An upright live bar distributes one phase of a 208 V panel to seven branch connectors. Heights are from the bolt that joins it to the supply strap.

- Carries 225 A continuously, at no more than 1.55 A/mm² of full section.
- Supply strap: 15.8 mm wide, flat on the bar's back, reaching 10 mm above the bolt; one M6 bolt goes right through.
- Seven connectors lie on its front, the first at 95.5 and then every 76.2 mm, each with an M5 screw from the front.
- Two insulating supports, also on its front, at 22 and 575.4, each with an M5 screw from the front.
- No access from behind once the panel is stacked.
- Measured sideways from the bar's centreline, another phase's connector ends 34 mm away on one side (19.1 clearance needed) and earthed steel stands 25.5 away on the other (12.7 needed).
- Indoor. 12,000 a year.

225 A at 1.55 A/mm² needs 145 mm² of copper. Sideways, the steel is the tighter neighbour: 25.5 less 12.7 leaves 12.8 mm from the centreline. A bar 25 wide just fits, and 6 thick makes 150 mm², or 1.5 A/mm². Beside the bolt hole 110 mm² remain, so the density rises to 2.0 there, over a few millimetres only.

Six millimetres is also enough to tap. The nine M5 holes, for connectors and supports, have more than seven threads each, so nothing is needed behind the bar. The strap's bolt gets a plain 6.6 mm hole.

The bar runs from 12 below that bolt to 587 above it, 599 in all, which leaves about 12 mm from the centres of the end holes to the ends.

It is plain flat stock: sawn to length, drilled and tapped in a jig, with no die to pay for. Silver plating keeps the joint faces low in resistance.

The part in FreeCAD (millimetres):

```python
"""Bar A. Its lower end is z = 0, 12 below the strap's bolt, and its front is y = 0. The heights in the constants count from the cabinet's foot."""

import FreeCAD as App
import Part
from FreeCAD import Vector

SIDES = (-1, 1)
M5 = 5
CLEAR_M5 = 5.5
CLEAR_M6 = 6.6
PITCH, ROWS, ROWS_Z = 25.4, 21, 686.7
ROW_ZS = [ROWS_Z + (ROWS // 2 - k) * PITCH for k in range(ROWS)]
COLUMN_H = ROWS * PITCH
BAR_W = 25
BAR_T = 6
BAR_Z0 = 376
BAR_Z1 = 975
BASE_H = 20
BASE_ZS = [ROWS_Z + s * (COLUMN_H + BASE_H) / 2 for s in SIDES]
LAP_Z = 388

phase = 0

bar = Part.makeBox(BAR_W, BAR_T, BAR_Z1 - BAR_Z0, Vector(-BAR_W / 2, 0, 0))
holes = []
for diameter, heights in (
    (CLEAR_M5 if phase == 1 else M5, ROW_ZS[phase::3]),
    (M5, BASE_ZS),
    (CLEAR_M6, [LAP_Z]),
):
    for z in heights:
        holes.append(Part.makeCylinder(diameter / 2, BAR_T, Vector(0, 0, z - BAR_Z0), Vector(0, 1, 0)))

result = bar.cut(holes)
Part.show(result)
```
